On the outside of a conveyor's painted steel side plate, an M16 threaded rod draws a pulley's carriage along to tension the belt, and this part holds the rod's far end. The rod's axis runs parallel to the plate, 31 mm out from its face, and must slide through lengthwise while it is adjusted; a nut on a 30 diameter washer pulls on the part's far face and an 8 thick jam nut locks on its near face, against which the carriage, 12 thick and lying on the plate, must also stop. The belt runs onto and off the pulley at 2.5 kN, which makes 5 kN, or 2.5 kN on each of the two rods, and 600 are needed a year.

The rod pulls 31 out from the plate, so this piece works as a short cantilever and its root decides the thickness. A block of 15 mm S235, standing 52 out and 70 wide, does it: 2,500 N × 31 = 77.5 N m on a root of 70 × 15² / 6 = 2,625 mm³ is 30 MPa.

- **Hole:** 17.5, plain and not tapped, since the rod has to slide while the nut turns.
- **Height:** the washer reaches 46 from the plate, so 52 supports it fully.
- **Stop:** the block starts at the plate's face, right in the path of the 12 thick carriage, and needs no separate stop.

The whole outline, with its hole and two 5 mm corner cuts, lies in one plane and is laser-cut from plate in one pass. The lug is welded to the side plate and powder-coated with it.

The model, in OpenSCAD:

```openscad
// Anchor lug.

$fn = 96;

CLEAR = [[4, 4.5], [5, 5.5], [6, 6.6], [8, 9], [10, 11], [12, 13.5], [16, 17.5]];
BED_X = 470;
WALL_T = 2.5;
WALL_X = BED_X + WALL_T;
PLATE_T = 6;
PLATE_X = WALL_X + PLATE_T;
CARRIAGE_T = 12;
ANCHOR = [52, 15, 70];
ROD_D = 16;
ROD_X = PLATE_X + CARRIAGE_T + 19;

rise = ROD_X - PLATE_X;
d = lookup(ROD_D, CLEAR);

out = ANCHOR[0];
along = ANCHOR[1];
high = ANCHOR[2];
bevel = 5;

module profile() {
    difference() {
        polygon([
            [-high / 2, 0],
            [high / 2, 0],
            [high / 2, out - bevel],
            [high / 2 - bevel, out],
            [-high / 2 + bevel, out],
            [-high / 2, out - bevel]
        ]);
        translate([0, rise])
            circle(d = d);
    }
}

rotate([90, 0, 0])
    linear_extrude(height = along, center = true)
        profile();
```
